Two AA cells lie side by side in a toy's battery bay, 15 mm apart and pointing opposite ways. Your part joins them in series at one end wall.

Measure from the bay roof's underside and the line midway between the cells:
- Cell axes: 7.4 mm below the roof, 7.5 mm to each side.
- Battery door: 16.2 mm below the roof.
- Roof: 1.2 mm thick. Against the end wall it has two slots, 1 mm wide, each from 11.65 to 13.8 mm off the midline. Use them to hold the part.
- Plus end: two ribs, each 1.1 mm thick and 6 mm apart, centred on the cell, reach 12.4 mm down from the roof and stand 0.85 mm off the wall. The 5.1 mm pip must meet metal between them.
- Minus end: a 5.6 mm coil spring is soldered on and presses with about 6 N.

Current is up to 0.5 A. The part goes in from below, by hand and without tools. We need 400,000 a year.

The coil spring supplies the contact force and the wall backs the metal, so the part can stay flat. I stamp it from 0.2 mm spring steel and nickel-plate it for contact and soldering. There are no bends.

The ribs hang from the roof, so the metal has to come from below them. A strip 1.6 mm high runs along the bottom, and two tongues rise from it, each 5.6 mm wide to pass the 6 mm gap. They end 12 mm above the lower edge, well past the cells' axes.

A leg at each end goes up through a roof slot. It is 1.7 mm wide there, and its barb stands out 0.4 mm. The slot leaves 0.45 mm on the inner side, so the leg can move in while the barb passes, then springs out above the roof. A shoulder under the roof stops it from going too far. The outline is symmetric, so one blank can take its spring on either tongue.

The model, in FreeCAD:

```python
"""Bridge contact."""

import FreeCAD as App
import Part
from FreeCAD import Vector

SKIN = 1.2
BAY_ROOF_Z = 23.2
CELL_PITCH = 15
CONTACT_T, CONTACT_Z, CONTACT_LEG, TONGUE_W, TONGUE_ROOT, TONGUE_TOP = 0.2, 7.6, (4.6, 6.3), 5.6, 1.6, 12


def both_sides(half):
    """A symmetric outline from its half at u >= 0."""
    return half + [(-u, v) for u, v in reversed(half) if u]


def contact_legs():
    """Inner and outer edge of a contact's legs."""
    spread = CELL_PITCH / 2
    return spread + CONTACT_LEG[0], spread + CONTACT_LEG[1]


def contact_flat():
    """The outline of a contact, with y up from its lower edge. Each leg ends in a barb."""
    (a, b), top, half = contact_legs(), BAY_ROOF_Z + SKIN - CONTACT_Z, TONGUE_W / 2
    leg = [(b + 0.5, 0), (b + 0.5, top - SKIN), (b, top - SKIN), (b, top + 0.05), (b + 0.4, top + 0.05), (b - 0.2, top + 1.2), (a, top + 1.2), (a, TONGUE_ROOT)]
    return both_sides([*leg, *[(CELL_PITCH / 2 + u, v) for u, v in ((half, TONGUE_ROOT), (half, TONGUE_TOP), (-half, TONGUE_TOP), (-half, TONGUE_ROOT))]])


points = [Vector(u, v, 0) for u, v in contact_flat()]
profile = Part.Face(Part.makePolygon(points + points[:1]))

result = profile.extrude(Vector(0, 0, CONTACT_T))
Part.show(result)
```
